- Leads an aircraft's wing harness over its petrol tank, and keeps it apart from the tank's bay, where there may be vapour.
- Datum: the rear face of a bulkhead (distances run aft), and the top of the tank (heights run up).
- The harness enters through an opening in the bulkhead, 44 mm wide and from 10 to 28 mm high.
- It leaves upward through a 42 x 42 mm opening in the fuselage roof, centred 137 mm aft.
- Over that opening sits the wing's hollow seat. Two posts rise into it from the tank's bay, through roof slots of 13 x 53 mm, centred 178 and 340 mm aft. Each post measures 10 x 50 mm and has a window right through it from front to rear, 38 mm wide and from 28 to 80 mm high; the harness runs on aft through the front one, above the roof.
- The roof's inside is 34 to 35 mm high on the centre line, and about 1 mm lower 24 mm to each side.
- A frame stands 165 mm aft. Two screw heads on its front, 16 mm to each side and 19 mm high, reach forward to 160.2 mm aft.
- Cables: four of 5 mm, four of 4 mm and one of 2 mm.
- It carries only itself and the cables.
- Ten a year.

The roof can serve as the lid, so I make an open trough that is bonded up under it. Flanges 1.3 mm thick follow the roof's curve, 6 mm wide along the sides and 4 mm at the rear. Powder-printed nylon gives that curve without a tool, and stands petrol.

The trough is 48 mm wide outside and 45.6 mm inside, just more than both openings. Its floor lies 8 mm above the tank. That leaves about 25 mm of height inside, and the cables fill only some 130 of 1,150 mm², so they can turn upward without crowding.

Walls are 1.2 mm, since nothing loads them. The front end is open and is glued against the bulkhead round its opening. The rear wall closes the trough just behind the roof opening, and its flange ends 1.5 mm ahead of the frame. The wall itself clears the screw heads by 0.7 mm.

The trough alone doesn't keep the harness apart from the vapour. The posts' windows reach down past the roof, where a frame against each post's front leaves them open only to the rear. So the two slots by themselves leave some 6 cm² open between the tank's bay and the wing seat, and from there vapour can run down the trough to the electrics ahead of the bulkhead. So I have both slots closed, round the posts and right across their windows, when the roof is on and before the wing seat is bonded over them. Closed-cell nitrile foam fills them, and polysulphide tank sealant, which stands petrol, goes over it and laps the roof and the posts. The seal ends 3 mm above the roof, which leaves the upper 41 mm of the front window free for the harness.

CAD program (CadQuery, mm):

```python
"""Harness conduit. Bonded under the roof, it leads the wing's harness over the tank, from the bulkhead up into the wing seat.

x runs forward, and z up from the seam of the pod, which is the fuselage.
The bulkhead's rear face is at x = 85, and the tank's top at z = 144.
The roof's slots round the wing posts are sealed at assembly, so that no vapour comes in by way of the wing seat.
"""

import math
import cadquery as cq

UP = 1
POD_Z = 148                     # height of the pod's seam, where z is 0, above its belly
POD_WALL = 0.75
BOND = 0.15                     # glue line
SEAM = 0.1                      # glue line in slots and at butt joints
DRAFT = 3                       # degrees, at the pod's seam
PRINT_WALL = 1.2
POD_HALF_WIDTH, POD_HEIGHT = 155, 328
POD_NOSE, NOSE_CAP, COWL_SEAM, COWL_END = 740, 724, -380, -615
TANK_BULKHEAD = 85
NECK_WAY_X, NECK_WAY_LENGTH = -52, 42       # routed opening: middle and size along x
CONDUIT_WIDTH = 48
CONDUIT_Z = 152


def block(x0, x1, y0, y1, z0, z1):
    """A box between limits."""
    return cq.Workplane("XY").box(x1 - x0, y1 - y0, z1 - z0, centered=False).translate((x0, y0, z0))


def steps(a, b, count):
    return [a + (b - a) * k / count for k in range(count + 1)]


def skirted(curve, z):
    """Half a section, carried on past the seam and closed at z."""
    a, b = curve.startPoint(), curve.endPoint()
    flare = (b - a).normalized() * (abs(z) / 8)
    corners = [b, cq.Vector(b.x + flare.x, b.y + flare.y, z), cq.Vector(a.x - flare.x, a.y - flare.y, z), a]
    return cq.Wire.assembleEdges([curve, *(cq.Edge.makeLine(p, q) for p, q in zip(corners, corners[1:]))])


def fair(distance, length, power):
    return math.sqrt(1 - abs(distance / length) ** power)


def pod_lines(x):
    """Half width, top, bottom and widest line (from the seam), the sides' draft, and the section's fullness."""
    belly, top = -POD_Z, POD_HEIGHT - POD_Z
    if x >= 0:
        f = fair(x, POD_NOSE + 0.6, 2.15)
        return POD_HALF_WIDTH * f, top * f, belly * f, 0, DRAFT, 2.35
    run = 25 - COWL_END
    rise = 75 * (min(x - COWL_SEAM, 0) / (COWL_END - COWL_SEAM)) ** 2
    return POD_HALF_WIDTH * fair(x, run, 3.6), top - 45 * (1 - fair(x, run, 2.5)), belly + 185 * (1 - fair(x, run, 3.4)), rise, DRAFT, 2.35


def hull_point(lines, x, angle, inset=0):
    """A point of the surface, or of one inset from it; the angle runs from the left side over the top."""
    now, ahead = lines(x), lines(x + 0.01)
    half, top, bottom = (now[k] - sign * inset * math.hypot(1, (ahead[k] - now[k]) / 0.01) for k, sign in enumerate((1, 1, -1)))
    mid, draft, n = now[3:]
    c, s = math.cos(math.radians(angle)), math.sin(math.radians(angle))
    r = (abs(c) ** n + abs(s) ** n) ** (-1 / n)
    rise = ((top if s > 0 else bottom) - mid) * r * abs(s)
    return cq.Vector(x, (half - abs(rise) * math.tan(math.radians(draft))) * r * c, mid + rise)


def hull_curve(lines, x, side, inset):
    points = [hull_point(lines, x, side * angle, inset) for angle in steps(0, 180, 16)]
    rise = (points[8].z - points[0].z) * math.pi / 16
    lean = abs(rise) * math.tan(math.radians(lines(x)[4]))
    return cq.Edge.makeSpline(
        points,
        tangents=[cq.Vector(0, -lean, rise), cq.Vector(0, -lean, -rise)],
        parameters=list(range(len(points))),
        scale=False,
    )


def half_hull(lines, stations, side, inset=0, skirt=1):
    return cq.Solid.makeLoft([skirted(hull_curve(lines, x, side, inset), -side * skirt) for x in stations])


def to_nose(x0, x1, nose, count):
    """Stations that close up toward a nose."""
    return [x0 + (nose - x0) * math.sin(a) for a in steps(0, math.asin((x1 - x0) / (nose - x0)), count)]


def pod_body(side, inset=0, skirt=1):
    stations = to_nose(COWL_SEAM - 10 - inset, NOSE_CAP + 2 + inset, POD_NOSE, 26)
    return cq.Workplane(obj=half_hull(pod_lines, stations, side, inset, skirt))


LINING = POD_WALL + BOND

back, half = NECK_WAY_X - NECK_WAY_LENGTH / 2 - 1.5, CONDUIT_WIDTH / 2
result = (
    block(back - 4, TANK_BULKHEAD - SEAM, -half - 6, half + 6, CONDUIT_Z, 200)
    .cut(pod_body(UP, LINING + 1.3))
    .union(block(back, TANK_BULKHEAD - SEAM, -half, half, CONDUIT_Z, 200))
    .intersect(pod_body(UP, LINING))
    .cut(block(back + PRINT_WALL, TANK_BULKHEAD, PRINT_WALL - half, half - PRINT_WALL, CONDUIT_Z + PRINT_WALL, 200))
)
```
